- Holds a depth camera of 180 g on the side of an upright slotted post, 40 mm wide. The slot runs down the middle of that side and takes M6 slot nuts at any height.
- Datum: the slot's centre line. The camera's middle lies 35 mm behind it, and the camera looks forward past the post.
- The camera's base lies parallel to the slotted side, with its long side along the post. It has two ears with 6.6 mm holes, 112 mm apart; the ears are 20 mm wide and 128 mm long overall.
- Its lenses sit 15 mm above its base and 20 mm behind the slot's line.
- The post turns with a robot at up to 180 degrees a second, on a dusty dock.
- 50 needed a year.

A flat plate does the whole job, because post and camera share one plane. It is laser-cut from 4.76 mm S235 and painted.

Two 6.6 mm holes 64 mm apart lie on the slot's line, so the plate can't tilt. The camera's two holes, 35 mm behind, are tapped M6 right through. That gives nearly five turns of thread, plenty for 180 g, and saves nuts behind the plate.

The outline is 136 mm long, which leaves 12 mm from the camera's screws to the ends, and it narrows toward the front.

One trade-off remains. The front edge lies 34 mm ahead of the lenses and 15 mm below them, so it enters any view wider than 24 degrees on that side; the heads of the post's screws already enter at 20.

The part in build123d (millimetres):

```python
"""Camera plate."""

import math
from typing import NamedTuple
from build123d import *

def facing(way, level, u=0, v=0):
    """The plane that looks along way ("+Z", "-Y", ...) at that coordinate; u and v are its origin's other two coordinates, in the order x, y, z."""
    k, origin, normal = "XYZ".index(way[1]), [u, v], [0, 0, 0]
    origin.insert(k, level)
    normal[k] = 1 if way[0] == "+" else -1
    return Plane(origin, x_dir=(0, 1, 0) if k == 0 else (1, 0, 0), z_dir=normal)


def outline(points, plane=Plane.XY):
    """A flat face through points (u, v), or (u, v, radius) where the corner is rounded."""
    face = Face(Wire.make_polygon([(p[0], p[1], 0) for p in points]))
    for p in points:
        if len(p) > 2 and p[2]:
            face = face.fillet_2d(p[2], [min(face.vertices(), key=lambda c: math.hypot(c.X - p[0], c.Y - p[1]))])
    return plane * (face if face.normal_at().Z > 0 else -face)


def half_section(profile):
    """The sketch of a round piece: (radius, z) points, to be revolved about Z."""
    return outline(profile, Plane.XZ)


def turned(profile, plane=Plane.XY):
    return plane * Solid.revolve(half_section(profile), 360, Axis.Z)


PITCH = {3: 0.5, 4: 0.7, 5: 0.8, 6: 1, 8: 1.25, 10: 1.5, 12: 1.75, 16: 2, 20: 2.5, 13.16: 1.337, 16.66: 1.337, 20.96: 1.814, 32: 1.5}  # 13.16 is G1/4, 16.66 is G3/8, 20.96 is G1/2
TAP_DRILL = {3: 2.5, 4: 3.3, 5: 4.2, 6: 5, 8: 6.8, 10: 8.5, 12: 10.2, 16: 14, 20: 17.5, 13.16: 11.8, 16.66: 15, 20.96: 19, 32: 30.5}
CLEAR = {3: 3.4, 4: 4.5, 5: 5.5, 6: 6.6, 8: 9, 10: 11, 12: 13.5, 16: 17.5, 20: 22}
HEAD = {3: 5.5, 4: 7, 5: 8.5, 6: 10, 8: 13, 10: 16, 12: 18, 16: 24, 20: 30}  # ISO 4762
DRILL_POINT = math.tan(math.radians(20))  # of a 140 degree drill, per mm of radius


class Holes(NamedTuple):
    """Holes that go in at spots of a plane, against its normal. kind: "drill", "tap" or "ream". sunk: a counterbore's diameter and depth. flat: drawn without the drill's point."""

    plane: Plane
    spots: list
    d: float
    depth: float
    kind: str = "drill"
    through: bool = False
    sunk: tuple = ()
    flat: bool = False
    point: float = DRILL_POINT

    @property
    def drilled(self):
        return self.depth if self.through or self.flat else self.depth + {"tap": 3 * PITCH.get(self.d, 0), "ream": 1, "drill": 0}[self.kind]

    def solids(self):
        r, core = self.d / 2, {"tap": TAP_DRILL.get(self.d), "ream": self.d - 0.2, "drill": self.d}[self.kind] / 2
        profile = [(0, 0), (self.sunk[0] / 2, 0), (self.sunk[0] / 2, -self.sunk[1]), (r, -self.sunk[1])] if self.sunk else [(0, 0), (r, 0)]
        profile += [(r, -self.depth)]
        if self.kind != "drill" and self.drilled > self.depth:
            profile += [(core, -self.depth), (core, -self.drilled)]
        hole = turned(profile + [(0, -self.drilled - (0 if self.through or self.flat else core * self.point))])
        return [at * hole for at in self.places()]

    def places(self, lift=0):
        return [self.plane.location * Pos(u, v, lift) for u, v in self.spots]

    def seats(self):
        return self.places(-self.sunk[1] if self.sunk else 0)

    def behind(self):
        return [at * Rot(180, 0, 0) for at in self.places(-self.depth)]

    def threads(self):
        return [{"male": False, "d": self.d, "pitch": PITCH[self.d], "from": tuple(a.position), "to": tuple(b.position)} for a, b in zip(self.places(), self.places(-self.depth)) if self.kind == "tap"]


def passing(plane, spots, size, depth, sunk=0):
    """Clearance holes for screws of that size, with counterbores sunk deep."""
    return Holes(plane, spots, CLEAR[size], depth, through=True, sunk=(HEAD[size] + (1 if size < 8 else 2), sunk) if sunk else ())


def tapped(plane, spots, size, depth, through=False):
    return Holes(plane, spots, size, depth, "tap", through)


def beyond(holes, place, gap=0):
    """The plane on which through holes come out, in the coordinates of the piece that lies there: place is where their own piece lies in it."""
    return Plane(place * holes.plane.offset(-holes.depth - gap).location)


def tapped_for(holes, place, depth, through=False):
    size = next(m for m, d in CLEAR.items() if d == holes.d)
    return tapped(beyond(holes, place), holes.spots, size, depth, through)


def bores(holes):
    return [solid for group in holes.values() for solid in group.solids()]


PROFILE = 40


def profile_outline():
    """40 x 40 profile with four 8 mm slots."""
    h = PROFILE / 2
    side = [(h, -h + 1.5), (h, -4.1), (h - 4, -4.1), (h - 4, -9), (h - 7, -9), (h - 12, -4.5), (h - 12, 4.5), (h - 7, 9), (h - 4, 9), (h - 4, 4.1), (h, 4.1), (h, h - 1.5)]
    return [(i * x - j * y, j * x + i * y) for i, j in ((1, 0), (0, 1), (-1, 0), (0, -1)) for x, y in side]


PROFILE_BORE, PROFILE_TAP = 6.8, 20


def profile(length, tap=False):
    with BuildPart() as bar:
        extrude(outline(profile_outline()), length)
        Cylinder(PROFILE_BORE / 2, 2 * length, mode=Mode.SUBTRACT)
        if tap:
            Cylinder(4, 2 * PROFILE_TAP, mode=Mode.SUBTRACT)
    return bar.part


CAMERA_EARS = passing(facing("+Z", 4), [(-56, 0), (56, 0)], 6, 4)
CAMERA_BACK = 35
CAMERA_PLATE_T = 4.76
CAMERA_PLATE_PLAN = [(-68, -CAMERA_BACK - 12, 6), (68, -CAMERA_BACK - 12, 6), (68, -18, 6), (44, 14, 6), (-44, 14, 6), (-68, -18, 6)]
CAMERA_PLATE_HOLES = {"post": passing(facing("+Z", CAMERA_PLATE_T), [(-32, 0), (32, 0)], 6, CAMERA_PLATE_T), "camera": tapped_for(CAMERA_EARS, Pos(0, -CAMERA_BACK, CAMERA_PLATE_T), CAMERA_PLATE_T, True)}
plan = CAMERA_PLATE_PLAN
thickness = CAMERA_PLATE_T
holes = CAMERA_PLATE_HOLES
windows = ()

with BuildPart() as plate:
    with BuildSketch():
        add(outline(plan))
        for window in windows:
            add(outline(window), mode=Mode.SUBTRACT)
    extrude(amount=thickness)
    if holes:
        add(bores(holes), mode=Mode.SUBTRACT)

result = plate.part
```
